- Forms the roof of a dust hood that rises and sinks round a router's spindle.
- Datum: the spindle's axis; x positive to the rear.
- Spindle nose: 100 in diameter. The hood slides 220 mm along it without touching.
- Dust port: a tube 139.5 outside with a 2.28 wall, standing on the plate at x = -222.
- Two guide rods at x = 22.7, y = ±107, each with an M8 thread in its end. Two air-cylinder rods, M10, at x = -20.4, y = ±107.
- A sheet rim and a brush hang below the edge, round cutter and port.
- Fixed parts begin at x = 79.
- Load: 295 N from each cylinder, if the brush sits on the work in the middle.
- Chips and dust below; 40 a year.

The roof ties together port, rods and rim, so I make it one flat plate of 4.76 mm mild steel, to which port and rim are welded.

Its outline is 260 wide and 390 long: straight at the rear and a half circle at the front, so that the rim can be rolled in one sweep and chips find no corner at the front. The rear edge is at x = 72.7, over 6 mm clear of the fixed parts.

The spindle's opening is 108 mm, 4 mm clear all round. The port's opening is 134.9, the tube's own bore, so no ledge catches chips. Holes of 9 and 11 mm take the M8 and M10 threads with a little play.

If the brush catches in the middle, the bending moment is 295 N x 107 mm. The 147 mm of plate left beside the two openings takes that at 57 MPa, before the rim helps. All holes are laser-cut together, which keeps the rods in line.

The model, in CadQuery:

```python
"""Hood plate. x = 0 lies 217.65 behind the spindle's axis, z = 0 on the plate's top."""

import cadquery as cq

SHEET = 2.28
PLATE_5 = 4.76
PLATE_19 = 19.05
PLATE_25 = 25.4
PAD_BAR = 12.7
BEDDING = 3
PAD = PAD_BAR + BEDDING
CLEAR = {3: 3.4, 4: 4.5, 5: 5.5, 6: 6.6, 8: 9, 10: 11, 12: 13.5}
GUIDE_H = 40
CARRIAGE_BACK = -PAD - GUIDE_H
CARRIAGE_FRONT = CARRIAGE_BACK - PLATE_25
RISER = (18.5, 31.75)
Z_SEAT = CARRIAGE_FRONT - RISER[0]
SLIDE_BACK = Z_SEAT - GUIDE_H
SLIDE_FRONT = SLIDE_BACK - PLATE_19
SPINDLE = 118
NOSE_D = 100
SPINDLE_X = SLIDE_FRONT - SPINDLE / 2
HOOD_Y = 107
HOOD_X = (-405, -145)
HOOD_HALF = 130
HOOD_PORT_X = -440
HOOD_PORT_D = 139.5  # for a DN 140 hose
GUIDE_ROD_X = -195
HOOD_CYLINDER_X = -238
SIDES = (-1, 1)  # right, left


def make_hood_plate():
    plate = (
        cq.Workplane("XY")
        .moveTo(HOOD_X[1], -HOOD_HALF)
        .lineTo(HOOD_X[0], -HOOD_HALF)
        .threePointArc((HOOD_X[0] - HOOD_HALF, 0), (HOOD_X[0], HOOD_HALF))
        .lineTo(HOOD_X[1], HOOD_HALF)
        .close()
        .extrude(-PLATE_5)
    )
    return (
        plate
        .pushPoints([(SPINDLE_X, 0)]).hole(NOSE_D + 8)
        .pushPoints([(HOOD_PORT_X, 0)]).hole(HOOD_PORT_D - 2 * SHEET)
        .pushPoints([(GUIDE_ROD_X, s * HOOD_Y) for s in SIDES]).hole(CLEAR[8])
        .pushPoints([(HOOD_CYLINDER_X, s * HOOD_Y) for s in SIDES]).hole(CLEAR[10])
    )


result = make_hood_plate()
```
